Keep the four propellers of a 45 g toy quadcopter off walls. Sizes in mm; z from the floor.
- Propellers: 56.5 across at (±38, ±38), z 31.4 to 34.6.
- One round leg under each: radius 6.3 at z 17.5, tapering to 4.75 at z 7.6. An arm, 7.4 wide but flaring to 12 at the leg, and a wire duct leave it towards the centre.
- Each leg has a flange, radius 6.9, z 17.5 to 18.5, with a lamp shelf of radius 3.3 centred 8 outboard. The lamp, 3 across, hangs 9 outboard, down to z 14.3, and shines down. The ends of the two right-hand shelves carry the stub of a mould's gate: leave 0.45 round them. A lamp cover sits above z 18.5.
- Windows 3 wide, sill at z 10.8, on both sides of each leg, across the arm.
- An arch stands on top at z 36.7, on pegs 2.5 x 0.9 at (±11.75, ±65.2); their barbs need an underside at z 34.0.
- Goes on from below by hand; must come off in a crash, not break.
- Within 165 x 165. 200,000 a year.

A crash guard must bend and spring back, so I choose nylon (PA6), injection moulded in one piece.

The rail runs round all four propellers at z 35.9. Its arcs have a radius of 34.8 mm and a section of 1.6 x 1.6 mm, which leaves 5.7 mm to the blade tips. Overall it measures 147.2 mm. Straight links, 2.2 mm wide, join the arcs. Eight struts pass below the blades and turn upright outside them.

Each leg gets a C-shaped collar, open towards the arm. It stops under the leg's flange and ends 0.3 mm below the lamp cover. Two skirts carry hooks that catch the window sills by 0.5 mm. Their 40° ramps pull the collar up to within 0.05 mm of the flange, and let go at an estimated 8 N a leg, still to be tested. A hole in the lobe lets the lamp shine down.

The arch's pegs fit slots of 2.6 x 1.1 mm. There the link swells down by 1.1 mm, to keep its section beside the slot.

The model, in FreeCAD:

```python
"""Guard."""

import math
import FreeCAD as App
import Part
from FreeCAD import Vector

ROTOR = 38  # half the side of the rotor square
REACH = ROTOR * math.sqrt(2)
POD_ANGLES = (135, 45, -45, -135)  # front left, front right, rear right, rear left
SEAM = 18.5  # top of the legs' flanges
PLAY = 0.1
SLIDE_PLAY = 0.2
POD_R = 6.9
FLANGE_T = 1
LEG_TOP_R, LEG_KNEE_R, LEG_END_R, LEG_KNEE, LEG_END = 6.3, 4.75, 3, 7.6, 0.8  # the leg's radii at top, knee and end, then the heights of knee and end
SILL = 10.8
LOBE_X, LOBE_R = 8, 4.1
SHELF_R = 3.3
SHELF_ROOM = 0.45
LAMP_X = 9
LAMP_D = 3
GUARD_Z, GUARD_T, ARC_R, ARC_W, LINK_AT, LINK_W = 35.9, 1.6, 34.8, 1.6, 65.2, 2.2
STRUT_ANGLE = 45 + math.degrees(math.acos((LINK_AT - ROTOR) / ARC_R))
STRUT = [(7.2, 17.3), (15.3, 18.4), (33.6, 28.2), (34.3, GUARD_Z + 0.2)]  # radius, height
STRUT_W, STRUT_T, STRUT_DRAFT, STRUT_BEND, RIB_EDGE = 2.1, 2, 10, 3, 0.45
COLLAR_R, COLLAR_FOOT, COLLAR_TOP, COLLAR_OPEN = 7.9, 15.7, SEAM - 0.3, -3.2
SKIRT_R, SKIRT_T, SKIRT_HALF, SKIRT_FOOT = 7.1, 1.1, 3.8, 9.9
HOOK, HOOK_W, HOOK_ANGLE = 0.5, 2.4, 40
WEB, WEB_T = [(7.2, 15), (17.5, 18.9)], 1.2  # lower edge of the web under each strut's root
PEG_X = 11.75
PEG_L = 2.5
CLAW_W = 0.9
EYE_L, EYE_W, EYE_FOOT, EYE_RUN = 4.4, 2.4, 34, 2.6  # the link swells underneath, so that the cheeks beside the peg's slot fill and keep its whole section
ORIGIN, UP = Vector(0, 0, 0), Vector(0, 0, 1)


def tan(degrees):
    return math.tan(math.radians(degrees))


def flat(points):
    """A polygon of radii and heights on the XZ plane."""
    corners = [Vector(x, 0, z) for x, z in points]
    return Part.Face(Part.makePolygon(corners + corners[:1]))


def turned(points):
    """The solid of revolution of a profile of radii and heights."""
    return flat(points).revolve(ORIGIN, UP, 360)


def slab(points, half):
    """A polygon on the XZ plane, thickened by half to each side."""
    return flat(points).translated(Vector(0, -half, 0)).extrude(Vector(0, 2 * half, 0))


def line(a, b):
    return Part.LineSegment(a, b).toShape()


def arc(a, b, centre):
    """The shorter arc from a to b round a centre."""
    middle = ((a + b) * 0.5 - centre).normalize()
    return Part.Arc(a, centre + middle * (a - centre).Length, b).toShape()


def prism(edges, foot, height):
    """The upright solid on a closed outline drawn at z = 0."""
    face = Part.Face(Part.Wire(edges))
    return face.translated(Vector(0, 0, foot)).extrude(Vector(0, 0, height))


def rounded(points, radius, closed=False):
    """A polyline with rounded corners."""
    chain = points[-1:] + points + points[:1] if closed else points
    edges, starts, ends = [], [], []
    for before, corner, after in zip(chain, chain[1:], chain[2:]):
        back, on = (before - corner).normalize(), (after - corner).normalize()
        half = back.getAngle(on) / 2
        a = corner + back * (radius / math.tan(half))
        b = corner + on * (radius / math.tan(half))
        centre = corner + (back + on).normalize() * (radius / math.sin(half))
        if ends:
            edges.append(line(ends[-1], a))
        elif not closed:
            edges.append(line(points[0], a))
        edges.append(arc(a, b, centre))
        starts.append(a)
        ends.append(b)
    edges.append(line(ends[-1], starts[0] if closed else points[-1]))
    return Part.Wire(edges)


def leg_radius(z):
    radius, height = (LEG_TOP_R, SEAM - FLANGE_T) if z > LEG_KNEE else (LEG_END_R, LEG_END)
    return LEG_KNEE_R + (radius - LEG_KNEE_R) * (z - LEG_KNEE) / (height - LEG_KNEE)


def lobe(radius):
    """The outline of the lobe outboard of a pod."""
    a, b = Vector(LOBE_X, radius, 0), Vector(3, radius, 0)
    c, d = Vector(3, -radius, 0), Vector(LOBE_X, -radius, 0)
    return [line(a, b), line(b, c), line(c, d), Part.Arc(d, Vector(LOBE_X + radius, 0, 0), a).toShape()]


def make_strut():
    """One strut along +x, with the web under its root."""
    path = [Vector(x, 0, z) for x, z in STRUT]
    along = (path[1] - path[0]).normalize()
    rise = Vector(-along.z, 0, along.x)
    top, bottom = STRUT_W / 2, STRUT_W / 2 - STRUT_T * tan(STRUT_DRAFT)
    section = [(-top, STRUT_T / 2), (top, STRUT_T / 2), (bottom, -STRUT_T / 2), (-bottom, -STRUT_T / 2)]
    profile = rounded([path[0] + Vector(0, y, 0) + rise * h for y, h in section], RIB_EDGE, closed=True)
    rib = rounded(path, STRUT_BEND).makePipeShell([profile], True, False)
    return rib.fuse(slab(WEB + STRUT[1::-1], WEB_T / 2))


def make_collar():
    """The collar's block, open inboard and rounded into the lobe."""
    width, blend = LOBE_R + 0.25, 1
    centre_x = math.sqrt((COLLAR_R + blend) ** 2 - (width + blend) ** 2)
    open_y = math.sqrt(COLLAR_R ** 2 - COLLAR_OPEN ** 2)

    def flank(side):
        centre = Vector(centre_x, side * (width + blend), 0)
        touch = centre * (COLLAR_R / (COLLAR_R + blend))
        foot = Vector(centre_x, side * width, 0)
        return [
            arc(Vector(COLLAR_OPEN, side * open_y, 0), touch, ORIGIN),
            arc(touch, foot, centre),
            line(foot, Vector(LOBE_X, side * width, 0)),
        ]

    opening = line(Vector(COLLAR_OPEN, -open_y, 0), Vector(COLLAR_OPEN, open_y, 0))
    end = Part.Arc(Vector(LOBE_X, width, 0), Vector(LOBE_X + width, 0, 0), Vector(LOBE_X, -width, 0)).toShape()
    edges = [opening] + flank(1) + [end] + flank(-1)[::-1]
    collar = prism(edges, COLLAR_FOOT, COLLAR_TOP - COLLAR_FOOT)  # clear of the lamp cover: its ledge stops it on the leg's flange
    rim = [e for e in collar.Edges if abs(e.CenterOfMass.z - COLLAR_FOOT) < 0.01 and e.CenterOfMass.x > COLLAR_OPEN + 0.1]
    return collar.makeFillet(0.6, rim)


def guard_mount():
    """The collar round one leg, with its skirts and hooks and its two struts."""
    under = SEAM - FLANGE_T
    depth = FLANGE_T + 0.05
    recess = prism(lobe(SHELF_R + PLAY), SEAM - depth, depth)
    stub_room = prism(lobe(SHELF_R + SHELF_ROOM), SEAM - depth, depth).common(
        Part.makeBox(LOBE_R, 2 * LOBE_R, 2 * SEAM, Vector(LAMP_X, -LOBE_R, 0)))  # at the end only: the shelf's flanks keep the collar from twisting onto the lamp

    skirts = turned([(0, SKIRT_FOOT), (SKIRT_R - 0.3, SKIRT_FOOT), (SKIRT_R + 0.05, SKIRT_FOOT + 0.8), (SKIRT_R + 0.5, under - 0.5), (0, under - 0.5)])
    skirts = skirts.common(slab([(COLLAR_OPEN + 0.8, SKIRT_FOOT), (SKIRT_HALF - 0.8, SKIRT_FOOT), (SKIRT_HALF, under), (COLLAR_OPEN + 0.1, under)], COLLAR_R))

    # the hooks' ramps bear on the sills' edges: they draw the collar up, and let go at a pull of about 8 N a leg
    edge, back = leg_radius(SILL), SKIRT_R - SKIRT_T + 0.2
    tip, heel = SILL + HOOK * tan(HOOK_ANGLE), SILL - (back - edge) * tan(HOOK_ANGLE)
    hooks = turned([(edge - HOOK, tip), (back, heel), (back + 0.3, heel), (back + 0.3, tip + 2.8), (edge - HOOK, tip + 0.3)])
    hooks = hooks.common(Part.makeBox(HOOK_W, 2 * COLLAR_R, 2 * SEAM, Vector(-HOOK_W / 2, -COLLAR_R, -SEAM)))

    strut = make_strut()
    struts = [strut.rotated(ORIGIN, UP, side * STRUT_ANGLE) for side in (-1, 1)]
    mount = make_collar().multiFuse([skirts] + struts)
    mount = mount.cut(collar_room()).cut(recess).cut(stub_room)
    # the lamp shines down through the lobe
    mount = mount.cut(Part.makeCylinder(LAMP_D / 2 + SLIDE_PLAY, 8, Vector(LAMP_X, 0, SEAM - 4)))
    return mount.fuse(hooks).removeSplitter()


def collar_room():
    """The room in a collar for the leg and its flange."""
    ledge = SEAM - FLANGE_T - 0.05
    return turned([(0, SKIRT_FOOT), (SKIRT_R - SKIRT_T, SKIRT_FOOT), (leg_radius(ledge) + PLAY, ledge), (POD_R + PLAY, ledge), (POD_R + PLAY, SEAM + 1), (0, SEAM + 1)])


def rail(side):
    """The block within the outer (1) or inner (-1) outline of the ring."""
    radius, link, blend = ARC_R + side * ARC_W / 2, LINK_AT + side * LINK_W / 2, 1.5
    rotor = Vector(ROTOR, ROTOR, 0)
    x = link + blend
    y = ROTOR - math.sqrt((radius + blend) ** 2 - (x - ROTOR) ** 2)
    centre = Vector(x, y, 0)
    foot = Vector(link, y, 0)
    touch = rotor + (centre - rotor) * (radius / (radius + blend))
    far_centre, far_foot, far_touch = [Vector(p.y, p.x, 0) for p in (centre, foot, touch)]
    quarter = [
        line(Vector(link, -y, 0), foot),
        arc(foot, touch, centre),
        arc(touch, far_touch, rotor),
        arc(far_touch, far_foot, far_centre),
    ]
    edges = [e.rotated(ORIGIN, UP, turn) for turn in (0, 90, 180, 270) for e in quarter]
    return prism(edges, GUARD_Z - GUARD_T / 2, GUARD_T)


def slot(length, width, z):
    """The outline of a slot along x."""
    half, r = (length - width) / 2, width / 2
    a, b = Vector(-half, -r, z), Vector(half, -r, z)
    c, d = Vector(half, r, z), Vector(-half, r, z)
    return Part.Wire([
        line(a, b),
        Part.Arc(b, Vector(half + r, 0, z), c).toShape(),
        line(c, d),
        Part.Arc(d, Vector(-half - r, 0, z), a).toShape(),
    ])


def make_guard():
    ring = rail(1).cut(rail(-1))
    ring = ring.makeFillet(RIB_EDGE, [e for e in ring.Edges if abs(e.CenterOfMass.z - GUARD_Z) > GUARD_T / 4])

    # the swelling under each slot
    eye = Part.makeLoft([slot(EYE_L, EYE_W, EYE_FOOT), slot(EYE_L + 2 * EYE_RUN, EYE_W + PLAY, GUARD_Z)], True, False)
    # slots for the arch's pegs
    length, width = PEG_L + PLAY, CLAW_W + 2 * PLAY
    peg_slot = Part.makeBox(length, width, 2 * GUARD_T, Vector(-length / 2, -width / 2, EYE_FOOT))

    mount = guard_mount().translated(Vector(REACH, 0, 0))
    mounts = [mount.rotated(ORIGIN, UP, angle) for angle in POD_ANGLES]
    places = [Vector(x, y, 0) for x in (-PEG_X, PEG_X) for y in (-LINK_AT, LINK_AT)]
    guard = ring.multiFuse(mounts + [eye.translated(p) for p in places])
    for p in places:
        guard = guard.cut(peg_slot.translated(p))
    return guard.removeSplitter()


result = make_guard()
Part.show(result)
```
